- Oil-tight joint between a grab's tank and the removable sump below it.
- Above: the tank floor, with a 324 mm opening and a faced seat 454 mm across. Its underside can take blind M12 threads.
- Below: the sump's wall, a rolled ring of 344 mm outside and 324 mm inside diameter, welded to the flange.
- All three share one vertical axis, which is the datum.
- The tank holds hydraulic oil at up to 0.35 bar. The grab is dropped onto refuse many times an hour.
- Fitters open the joint from below with a socket spanner, and must be able to seal it again in the field.
- 30 a year, one per grab.

Pressure is a small load here: 0.035 N/mm² over a 364 mm circle is 3.6 kN, or 0.46 kN for each of eight screws. Flatness after welding matters more.

The ring is laser-cut from 20 mm plate of S355, 450 mm outside and 324 mm inside, and is 18 mm thick once faced. It is welded to the sump's wall first. Only then is its top faced and grooved, since the weld would pull a finished face out of flat.

The groove is 5 mm wide and 3.1 mm deep for a 4 mm O-ring, which is squeezed by 0.9 mm while the flanges bear metal to metal. Its outer wall, at 364 mm, backs the ring against pressure from inside.

Eight 13.5 mm holes lie on a 203 mm radius, outside the O-ring, so the screws stay out of the oil. They stand 31 mm from the sump's wall, which leaves room for weld and socket.

The model, in build123d:

```python
"""Sump flange."""

from math import cos, radians, sin
from build123d import *

CLEAR = {4: 4.5, 6: 6.6, 8: 9, 10: 11, 12: 13.5, 16: 17.5}  # ISO 273, medium
TANK_CORD, TANK_GROOVE_W, TANK_GROOVE_DEEP = 4, 5, 3.1  # O-rings between flanges that bear metal to metal
SUMP_D = 344
SUMP_T = 10
SUMP_FLANGE_D, SUMP_FLANGE_T, SUMP_SCREW_R, SUMP_SCREWS, SUMP_CORD_D = 450, 18, 203, 8, 360


def polar(length, angle):
    return Vector(length * cos(radians(angle)), length * sin(radians(angle)))


def bolt_circle(radius, count, start=0):
    return [tuple(polar(radius, start + 360 * k / count))[:2] for k in range(count)]


SUMP_HOLES = bolt_circle(SUMP_SCREW_R, SUMP_SCREWS, 180 / SUMP_SCREWS)
CUT = Mode.SUBTRACT
ON_BASE = (Align.CENTER, Align.CENTER, Align.MIN)


def round_bar(d, z0, z1, mode=Mode.ADD):
    with Locations((0, 0, z0)):
        Cylinder(d / 2, z1 - z0, align=ON_BASE, mode=mode)


def turned(*corners, mode=Mode.ADD):
    """Revolves corners given as (diameter, z)."""
    with BuildSketch(Plane.XZ) as section:
        Polygon(*[(d / 2, z) for d, z in corners], align=None)
    revolve(section.sketch, Axis.Z, mode=mode)


def face_groove(d, face, floor, cord=TANK_CORD, width=TANK_GROOVE_W):
    """For an O-ring of mean diameter d, which lies against the outer wall."""
    outer, inner = d + cord, d + cord - 2 * width
    turned((inner, face), (outer, face), (outer, floor), (inner, floor), mode=CUT)


def holes(d, places):
    with Locations(*places):
        Hole(d / 2)


with BuildPart() as flange:
    round_bar(SUMP_FLANGE_D, 0, SUMP_FLANGE_T)
    Hole(SUMP_D / 2 - SUMP_T)
    holes(CLEAR[12], SUMP_HOLES)
    face_groove(SUMP_CORD_D, SUMP_FLANGE_T, SUMP_FLANGE_T - TANK_GROOVE_DEEP)

result = flange.part
```
